Each rake has two gauge wheels, and each wheel hangs on an arm that can be removed by hand. We need 600 arms a year.

Datum is a horizontal 12 mm cross pin at the middle of the arm's socket. The socket is a box section, 42 mm square inside and 260 mm long. The wheel's upright sleeve, 45 mm in diameter and 145 mm long, has its axis 517 mm ahead of the pin. The arm joins the sleeve with its centreline 33 mm below the sleeve's top. The wheel swivels, so its axle can stand 62 mm to any side of the sleeve's axis, and the ground pushes it up with as much as 1 kN. Mud will get into the socket, and the arm must still slide.

Worst is the wheel swivelled to the front. The load then acts 517 + 62 − 130 = 449 mm ahead of the socket's mouth and bends the arm with 449 N·m. A 40 × 40 × 4 mm box section has a modulus of about 5,800 mm³ and sees 77 MPa, which suits plain S235. It also leaves 1 mm a side in the socket, enough for paint and some dirt.

The arm runs 125 mm past the pin and so fills nearly the whole socket; that length holds the bending, and the pin only has to stop the arm sliding. The pin's 12.5 mm hole goes through the side walls at mid-height, where upward bending hardly stresses them.

The front end is sawn, then coped with a hole saw to the sleeve's 45 mm, so that the weld follows a close joint. The tips of the cope are cut off 13 mm from the sleeve's axis. The arm is painted once the sleeve is welded on.

CAD program (OpenSCAD, mm):

```openscad
// Caster arm. The origin is on the sleeve's axis at the arm's mid-height; x runs back to the pin, z up.

$fn = 96;

SMALL = 40;
WALL = 4;
CORNER = 6;
// from the pin to the sleeve's axis and to the arm's rear end; from the sleeve's axis to the cut-off tips of the cope
ARM_REACH = 517;
ARM_TAIL = 125;
ARM_COPE = 13;
PIN_HOLE = 12.5;
SLEEVE_D = 45;

module rounded_rect(w, h, corner) {
    offset(r = corner)
        square([w - 2 * corner, h - 2 * corner], center = true);
}

module arm() {
    difference() {
        translate([ARM_COPE, 0, 0])
            rotate([90, 0, 90])
                linear_extrude(height = ARM_REACH + ARM_TAIL - ARM_COPE)
                    difference() {
                        rounded_rect(SMALL, SMALL, CORNER);
                        rounded_rect(SMALL - 2 * WALL, SMALL - 2 * WALL, CORNER - WALL);
                    }

        // coped to the sleeve
        cylinder(d = SLEEVE_D, h = 2 * SMALL, center = true);

        translate([ARM_REACH, 0, 0])
            rotate([90, 0, 0])
                cylinder(d = PIN_HOLE, h = 2 * SMALL, center = true);
    }
}

arm();
```
